Where a robot's low deck meets its taller rear electronics box, a cross wall has to close the step between two aluminium side plates 308 mm apart. Taking the box's top edge as datum, the deck's rear edge presses on a foam strip stuck to the wall's front, 50 to 56 mm down; a key switch and a cable socket, both with M22 necks, sit 25 mm down, at 12 mm left and 115 mm right of the middle. Power cables pass from the deck bay into the box underneath, so everything more than 75 mm down stays open. It stands in the rain, and 30 are needed a year.

This is a flat strip, 308 by 69 mm, laser-cut from 6 mm 5052-H32 sheet. The alloy welds readily to the aluminium sides, and a flat part needs no bending.

Its top edge is level with the box, so a cover can close over it. The lower edge is set by the foam: it must be backed down to 56 mm, and the plate carries on to 69 mm. That leaves 13 mm of solid wall below the seal, and the cables' way beneath stays clear.

Two 22.5 mm holes take the M22 necks. Their centres are 25 mm above the top of the foam strip, which leaves room for a 28 mm panel nut and a square socket flange over the deck.

The model, in CadQuery:

```python
"""Bulkhead, seen from behind: x runs to the right from the middle and y up, with the box's top edge at y = 394. The front face is z = 0."""

import cadquery as cq

HULL_Y = 160
WALL = 6
TOP_Z = 394
INNER_Y = HULL_Y - WALL
BULKHEAD_Z = 325
PANEL_Z = 369
ISOLATOR_Y = -12
TETHER_Y = 115

plate = (
    cq.Workplane("XY")
    .moveTo(0, (BULKHEAD_Z + TOP_Z) / 2)
    .rect(2 * INNER_Y, TOP_Z - BULKHEAD_Z)
    .moveTo(ISOLATOR_Y, PANEL_Z)
    .circle(22.5 / 2)
    .moveTo(TETHER_Y, PANEL_Z)
    .circle(22.5 / 2)
    .extrude(WALL)
)

result = plate
```
